Two stacked baskets carry bottles in the round chamber of a steam steriliser, 350 mm in bore, and each needs a floor that bears 80 N of bottles 86 mm across while air and condensate escape downward through it. About the floor's centre, a stainless wall of 330 mm outside diameter and 0.8 mm thickness stands on top, and a stainless hoop of 4 mm wire on a circle of 319 mm sits underneath; the upper floor also rests on the lower basket's rim, which is 4 mm wire on a circle of 329.2 mm. It works in saturated steam at up to 134 °C, may neither rust nor snag cloth, and 4,000 are needed a year.

The floor must drain, carry bottles and join two thin stainless parts, so it is a flat disc of 1 mm 304, laser-cut and welded to wall and hoop. Electropolishing takes off the burrs that would catch cloth.

At 336 mm across it stands out 3 mm beyond the wall, which gives the weld a ledge. It also covers the rim below, which reaches 333.2 mm, and keeps 7 mm from the chamber all round.

Air is heavier than steam and has to sink out of the load. Ninety holes of 10 mm, in five rings 30 mm apart, let it through, with a 30 mm hole in the middle. The outer ring ends at a radius of 155 mm and the hoop begins at 157.5 mm, so the hoop blocks no hole.

Spread evenly, the load bends a plain disc at about 1.24 x 80 / (π x 1²) = 32 MPa. Even three times that at the holes' edges stays below the yield of 304, about 200 MPa.

The model, in CadQuery:

```python
"""Basket floor."""

import cadquery as cq

HOLE_D = 10
BASKET_FLOOR_D = 336
BASKET_FLOOR_T = 1
HOLE_RINGS = [(30 * k, 6 * k) for k in range(1, 6)]  # radius, count
d = BASKET_FLOOR_D
t = BASKET_FLOOR_T

part = (
    cq.Workplane("XY")
    .circle(d / 2)
    .circle(1.5 * HOLE_D)  # for a finger
    .extrude(t)
)
for r, count in HOLE_RINGS:
    part = part.faces(">Z").workplane().polarArray(r, 0, 360, count).hole(HOLE_D)

result = part
```
